Stiffen the first half of a robot's upper arm, please. The arm hangs from the shoulder axis, our origin; z is up, y across the arm, and x the distance from its inner face.

- The arm is 60 mm wide and swells to 86 mm round the shoulder. It has M5 threads at z = −62 and −138, on its middle line.
- Eight screws on a 46 mm circle hold the arm to its gear; a key must reach them from this side.
- A round cover, 86.6 mm inside, closes over the shoulder up to x = 21.5. One of its M3 screws enters at y = −43, z = 0, x = 9.
- The folded forearm fills everything beyond x = 3 below a line from (y −67, z −117) to (y 41, z −271); one corner of it comes to (−37, −96). Beyond x = 20 it is wider, and may pass across the arm anywhere below z = −96.

The shoulder's torque peaks at 92 N m. Weight counts, as the arm carries it. 30 a year.

The part is a second, thinner link beside the first, milled from 6061 plate: light, and no tooling for 30 a year. It follows the arm's outline, so the round cover closes over both.

It is 13 mm thick, so its outer face, at x = 17, stays 3 mm clear of the forearm's wider part. Four bosses, 18 mm across, stand it 4 mm off the arm and end 1 mm inside its sides, and M5 screws go through them. Their heads sink into 5.5 mm deep seats, so nothing stands out. It shares the load only through these four screws, in two pairs 76 mm apart, so it helps most between the pairs.

Each pair stands across the arm, at y = ±20, to take up the shoulder's torque. Single screws on the middle line would pass bending only by friction, even under 20 mm bosses: 7 kN of screw force x 0.15 x 7 mm of mean radius is about 7 N m of the 92, where the link's section should take about 30. With the pairs, 30 N m over 40 mm is 750 N a screw, and friction holds 1050 N.

The arm's two threads on the middle line don't serve for this. Its designer is asked for four in their place: M5, 12 mm deep, at y = ±20 and z = −62 and −138.

A 66 mm hole round the shoulder lets a key reach all eight gear screws. A window of 48 x 40 mm between the bosses takes out weight near the middle line, where metal does little in bending.

The lower end is cut on a slant, from z = −146 on one side to −178 on the other. A square end at −178 would run into the folded forearm. The forearm's corner passes the link's side with about 7 mm to spare.

The model, in OpenSCAD:

```openscad
/*
Inner link. Stands beside the upper arm, and ends where the folded forearm lies.

Here x runs toward the arm, whose inner face is at x = 9; the brief's x is 9 minus this one. y and z are the brief's.
*/

$fn = 192;
eps = 0.01;

M3_PITCH = 0.5;
M5_CLEAR = 5.5;

LINK_X = 9;
LINK_W = 60;
LINK_R = 43;
LINK_FILLET = 50;
STIFFENER_X = [-8, 5];
STIFFENER_L = 158;
STIFFENER_SCREWS = [for (y = [-20, 20], z = [-62, -138]) [y, z]];  // pairs across the arm, which pass its bending

near = STIFFENER_X[0];
far = STIFFENER_X[1];

// Extrudes a profile along x; the profile is drawn in y and z.
module pad(span) {
    translate([span[0], 0, 0])
        rotate([90, 0, 90])
            linear_extrude(span[1] - span[0])
                children();
}

module box(size, r) {
    offset(r = r)
        square([size[0] - 2 * r, size[1] - 2 * r], center = true);
}

// A blind thread, with the tap drill three pitches deeper.
module tapped(m, pitch, depth) {
    translate([0, 0, -eps]) {
        cylinder(d = m, h = depth + eps);
        cylinder(d = m - pitch, h = depth + 3 * pitch + eps);
    }
}

// The round head runs into the straight sides through a fillet on each side.
module link_outline() {
    x = LINK_W / 2 + LINK_FILLET;
    y = -sqrt(pow(LINK_R + LINK_FILLET, 2) - x * x);

    circle(LINK_R);
    translate([-LINK_W / 2, -STIFFENER_L - 30])
        square([LINK_W, STIFFENER_L + 30]);
    difference() {
        polygon([[0, 0], [-x, y], [x, y]]);
        for (side = [-1, 1])
            translate([side * x, y])
                circle(LINK_FILLET);
    }
}

difference() {
    union() {
        pad(STIFFENER_X)
            intersection() {
                link_outline();
                polygon([[-50, 50], [50, 50], [50, -STIFFENER_L - 30], [-50, -STIFFENER_L + 22]]);
            }
        pad([far - 1, LINK_X])
            for (at = STIFFENER_SCREWS)
                translate(at)
                    circle(d = 18);
    }

    pad([near - eps, far + eps]) {
        circle(d = 2 * LINK_R - 20);
        translate([0, -100])
            box([LINK_W - 12, 40], 7);
    }

    // Stiffener screws, with their heads sunk
    pad([near - eps, LINK_X + eps])
        for (at = STIFFENER_SCREWS)
            translate(at)
                circle(d = M5_CLEAR);
    pad([near - eps, near + 5.5])
        for (at = STIFFENER_SCREWS)
            translate(at)
                circle(d = 9.5);

    // Cap cover screw
    translate([0, -LINK_R, 0])
        rotate([-90, 0, 0])
            tapped(3, M3_PITCH, 6.5);
}
```
